This part carries two folding propeller blades on a motor's flat top, which has a 20 mm pilot 9 mm high and four M4 threads on a 31 mm circle. The blades pivot 37 mm either side of the axis on 10 mm steel sleeves, each clamped by an M6 screw at 8 N m between this part and a bridge above; their roots are 32 mm wide and rounded, their undersides run 1.2 mm above the part, and they must stop after swinging 91.5 degrees to either side. A wave washer, 27.6 x 23 mm and 1.4 mm high when fitted, has to press on a washer whose underside lies 0.2 mm above the part. At 4,100 rpm each blade pulls 3.7 kN, shared with the bridge, and lifts 103 N at 295 mm from the axis; 4,000 a year.

The blade's lift bends the hub at a pivot with 103 N x 0.258 m = 27 N m. Taken by the hub alone, the section left there, of about 350 mm³ modulus, sees about 76 MPa. The load repeats every turn, so I use 7075, milled from solid and anodised.

In plan it is a bar with round ends, 106 x 32 mm. Each pivot has an M6 thread under a seat 10.05 mm wide and 2.5 mm deep. Half the pull, 1.85 kN, bears on 10 x 2.5 mm: 74 MPa. A groove 1.2 mm deep round each seat leaves the wave washer its 1.4 mm.

A saddle 41 x 42 mm rises 3 mm above the bar between the blades. It overlaps their roots by 1.8 mm in height, and their sides stop against it. A 20.05 mm bore centres the hub, and the M4 heads are sunk out of the way.

CAD program (CadQuery, mm):

```python
"""Prop hub. z runs up the rotor's axis; the motor's flat top, on which the hub stands, is at z = 63."""

import math
import cadquery as cq

TOE = 1.5
BLADE_R = 37  # from the rotor's axis to a blade bolt
BELL_TOP = 63
PILOT_D = 20
HUB_PCD = 31
HUB_T = 10
SADDLE_H = 13
PIVOT_D = 10
WAVE, WAVE_GROOVE, BLADE_PLAY = (27.6, 23, 0.3, 1.4), (28, 21.5), 0.2  # a wave washer in the hub (outside, bore, thickness, fitted height) gives a blade 0.2 N m of friction
ROOT_R = 16

HUB_TOP = BELL_TOP + HUB_T
WAVE_SEAT = HUB_TOP + BLADE_PLAY - WAVE[3]
SADDLE_L = 42
SADDLE_W = 2 * (BLADE_R - ROOT_R - (SADDLE_L / 2 - 1) * math.tan(math.radians(TOE))) + 0.1  # the blades' necks stop against it
HUB_SEAT, PIVOT_SINK = BELL_TOP + 6, 2.5
PIVOTS = [(-BLADE_R, 0), (BLADE_R, 0)]

top = BELL_TOP + SADDLE_H
base_plane = cq.Workplane("XY", origin=(0, 0, BELL_TOP))
hub_plane = cq.Workplane("XY", origin=(0, 0, HUB_TOP))
top_plane = cq.Workplane("XY", origin=(0, 0, top))

saddle = base_plane.rect(SADDLE_W, SADDLE_L).extrude(SADDLE_H)
hub = (
    cq.Workplane("XY", origin=(0, 0, BELL_TOP))
    .slot2D(2 * (BLADE_R + ROOT_R), 2 * ROOT_R)
    .extrude(SADDLE_H)
    .union(saddle)
)
hub = hub.edges("|Z").filter(lambda e: abs(e.Center().y) > ROOT_R + 1).fillet(1)
hub = (
    hub.edges("|Z")
    .filter(lambda e: abs(abs(e.Center().x) - SADDLE_W / 2) < 0.01 and abs(e.Center().y) < ROOT_R + 0.1)
    .fillet(3.5)
)

# only the saddle rises above the blades' seats
around_saddle = (
    cq.Workplane("XY", origin=(0, 0, HUB_TOP))
    .rect(120, 60)
    .rect(SADDLE_W, 50)
    .extrude(SADDLE_H)
)
hub = hub.cut(around_saddle)

hub = (
    hub.copyWorkplane(top_plane)
    .pushPoints([(0, 0)])
    .hole(PILOT_D + 0.05)
    .copyWorkplane(top_plane)
    .polarArray(HUB_PCD / 2, 45, 360, 4)
    .cboreHole(4.5, 7.5, top - HUB_SEAT)
    .copyWorkplane(hub_plane)
    .pushPoints(PIVOTS)
    .cboreHole(6, PIVOT_D + 0.05, PIVOT_SINK)  # M6
)

wave_grooves = (
    cq.Workplane("XY", origin=(0, 0, WAVE_SEAT))
    .pushPoints(PIVOTS)
    .circle(WAVE_GROOVE[0] / 2)
    .circle(WAVE_GROOVE[1] / 2)
    .extrude(HUB_TOP - WAVE_SEAT)
)
result = hub.cut(wave_grooves)
```
